A plug-in QSFP transceiver gives off 3.5 W inside its cage, and this part takes the heat from its top to air that flows from front to rear. It lies loose on the cage's roof, 0.25 mm thick, and must reach through a window 14.0 mm wide between two end tabs 30.4 mm apart. A module pushed in from the front has to lift it, by up to 0.5 mm. Heights from the roof's top: two light-carrying bars, 2.4 mm wide, run lengthwise 2 mm to either side of the centreline, from 1.9 to 4.5 mm up. The case closes at 24 mm, and a bowed spring clip, 6 mm wide, needs the top 2 mm of that while it presses on the centreline with 9 N. The clip's legs run down past both sides of this part to the cage, 19.25 mm apart inside. The next port is 26 mm away. Two go into each switch, 8,000 a year.

The section is the same over the whole length, so it is extruded in aluminium 6063-T6 and sawn to 30 mm, which leaves 0.2 mm to each end tab. The boss below is 13.6 mm wide and 0.75 mm deep, so it stands 0.5 mm into the port and touches the module. Its face is milled flat, and a 30 degree ramp at the front lets the module lift it: 9 x tan 30° = 5 N before friction.

Five fins of 1.2 mm stand at a pitch of 4.4 mm. The 3.2 mm gaps beside the middle fin take the light bars, and the 1.2 mm base stays 0.2 mm below them at full lift. The middle fin carries the clip. All five span 4 x 4.4 + 1.2 = 18.8 mm, which leaves 0.2 mm to each of the clip's legs.

At 20 mm high the fins leave room for the clip's bow. Their sides give 5 x 2 x 18.8 x 30 = 5,640 mm²; at 30 W/m²K, 3.5 W means about 21 K above the air.

The part in FreeCAD (millimetres):

```python
"""QSFP heat sink. Lies on the QSFP cage's roof; a module lifts it by the ramp of its boss, and the light pipe runs between its fins."""

from math import radians, tan
import FreeCAD as App
import Part
from FreeCAD import Vector

RIDER_L = 30
RIDER_BASE = 1.2
RIDER_H = 20
RIDER_FIN = 1.2
RIDER_PITCH = 4.4
RIDER_FINS = 5
BOSS_W = 13.6
BOSS_H = 0.75
BOSS_RAMP = 30

width = (RIDER_FINS - 1) * RIDER_PITCH + RIDER_FIN
front = -RIDER_L / 2

base = Part.makeBox(width, RIDER_L, RIDER_BASE, Vector(-width / 2, front, 0))

profile = Part.makePolygon([
    Vector(-BOSS_W / 2, front, 0),
    Vector(-BOSS_W / 2, front + BOSS_H / tan(radians(BOSS_RAMP)), -BOSS_H),
    Vector(-BOSS_W / 2, -front, -BOSS_H),
    Vector(-BOSS_W / 2, -front, 0),
    Vector(-BOSS_W / 2, front, 0),
])
boss = Part.Face(profile).extrude(Vector(BOSS_W, 0, 0))

fins = [
    Part.makeBox(RIDER_FIN, RIDER_L, RIDER_H, Vector(-width / 2 + i * RIDER_PITCH, front, 0))
    for i in range(RIDER_FINS)
]

result = base.multiFuse([boss] + fins).removeSplitter()
Part.show(result)
```
